An inductive sensor has to see one home position per turn of a hollow shaft. This part turns with the shaft and trips the sensor. Datum: the shaft's axis and its rear end face.

- Shaft end: 17 mm across, with an M12 x 1 thread inside. A rotary joint screws into it and can clamp a thin part under its shoulder.
- Sensor: fixed below the shaft, its flat upper face 47 mm from the axis. It is 27 mm long across the shaft and 10 mm wide along it, centred 19 mm behind the end face.
- Sensing range is 3 mm on steel. Aim for a gap of 1.5 mm, and no corner may come nearer than 1 mm.
- A cover of 50 mm inside radius surrounds it all.
- A fixed stay, 30 mm wide, stands below the shaft and begins 28 mm behind the end face.
- Speed is 5 rpm, and there is no load.
- 30 a year, indoors.

An inductive sensor sees steel best, so this is 2 mm DC01 sheet, zinc-plated, laser-cut and bent once.

The upright ends in an eye 20 mm across with a 12.3 mm hole. The rotary joint's thread passes through and its shoulder clamps the eye, so the flag needs no screws of its own and can be turned to the home angle before tightening.

The foot runs 26 mm back from the shaft's end and covers the sensor, which ends at 24 mm, and stops 2 mm short of the stay. Its outer face lies 45.5 mm from the axis, which gives the 1.5 mm gap.

Width is the sensitive size, because a flat foot's corners swing further out than its middle. At 12 mm wide they reach √(45.5² + 6²) = 45.9 mm and pass the sensor with 1.1 mm. At 20 mm wide they would reach 46.6 mm and leave only 0.4.

The hole's play on the thread is 0.15 mm each way, which could bring the corners to 0.95 mm and break the 1 mm limit. So press the foot toward the shaft while the joint is tightened: the corners then pass with 1.25 mm, which leaves 0.25 mm for error in the bend. That is not enough for an ordinary bend: 1° too open lowers the foot by 24 × tan 1° = 0.42 mm at the sensor's far edge. So turn each flag past the sensor with a 1 mm feeler on the sensor's face, before the cover goes on. If the foot touches the feeler, take the flag off and close the bend a little.

The part in CadQuery (millimetres):

```python
"""Roll flag. The origin is on the foot's outer face, in the plane of the shaft's end face; y runs rearward along the shaft, whose axis is at z = 45.5."""

import cadquery as cq

SENSOR_H = 6
SENSOR_GAP = 1.5
JOINT_THREAD = 12
ROLL_FLAG = (12, 26, 45, 2)
HEAD_BOTTOM = -68
TAIL_T = 12
TAIL_TOP = HEAD_BOTTOM + TAIL_T
ROLL_SENSOR_Z = TAIL_TOP + 3
ROLL_FLAG_EYE, ROLL_FLAG_HOLE = 20, JOINT_THREAD + 0.3


def bent_angle(size):
    """An angle with its heel on the x axis, bent with an inside radius of one thickness."""
    width, foot, upright, t = size
    return (
        cq.Workplane("YZ")
        .polyline([(0, 0), (foot, 0), (foot, t), (t, t), (t, upright), (0, upright)])
        .close()
        .extrude(width / 2, both=True)
        .edges("|X")
        .edges(cq.selectors.NearestToPointSelector((0, t, t)))
        .fillet(t)
        .edges("|X")
        .edges(cq.selectors.NearestToPointSelector((0, 0, 0)))
        .fillet(2 * t)
    )


ROLL_FLAG_R = -ROLL_SENSOR_Z - SENSOR_H - SENSOR_GAP

angle = bent_angle(ROLL_FLAG)
eye = cq.Workplane("XZ", origin=(0, 0, ROLL_FLAG_R))
flag = (
    angle
    .union(eye.circle(ROLL_FLAG_EYE / 2).extrude(-ROLL_FLAG[3]))
    .cut(eye.circle(ROLL_FLAG_HOLE / 2).extrude(-ROLL_FLAG[3]))
)

result = flag
```
